Countersunk M3 screws (ISO 10642, 90 degrees) hold a quadcopter's carbon camera cage together. The plates are thin and their holes plain, 3.2 mm at some places and 4.2 mm at others. Design the seat between screw head and plate. It must spread a clamp force of about 1 kN, and the head must not stand proud, because this is the outermost point of the cage and it scrapes along walls. Propeller tips pass 11 mm from the plate's face; take no more than 4 mm of that. It is in plain view, so buyers will want colour. Eight a craft, 3,200 a year, outdoors.

The head needs a full cone under it, so the thickness comes first. A countersink 6.8 mm wide down to a 3.2 mm hole is 1.8 mm deep. In 2.5 mm that leaves a 0.7 mm land below it, and the head lies just under the face. The propeller keeps 8.5 mm.

At 8.5 mm outside, the washer bears on about 43 mm² even round the 4.2 mm holes, or 23 MPa on the carbon at 1 kN. The outer edge has a 0.5 mm chamfer so that it slides along a wall and doesn't catch; a rim of 0.35 mm remains between chamfer and countersink.

I turn it from 6061 bar, complete from one end before parting off. Aluminium takes orange anodising, which gives the colour and keeps the metal from corroding against carbon.

The part in CadQuery (millimetres):

```python
"""Cone washer."""

import cadquery as cq

M3_CLEAR = 3.2
CSK_D = 6.8
WASHER_D = 8.5
WASHER_T = 2.5
WASHER_EDGE = 0.5

washer = (
    cq.Workplane("XY")
    .circle(WASHER_D / 2)
    .extrude(WASHER_T)
    .faces(">Z")
    .edges()
    .chamfer(WASHER_EDGE)
    .faces(">Z")
    .workplane()
    .cskHole(M3_CLEAR, CSK_D, 90)
)

result = washer
```
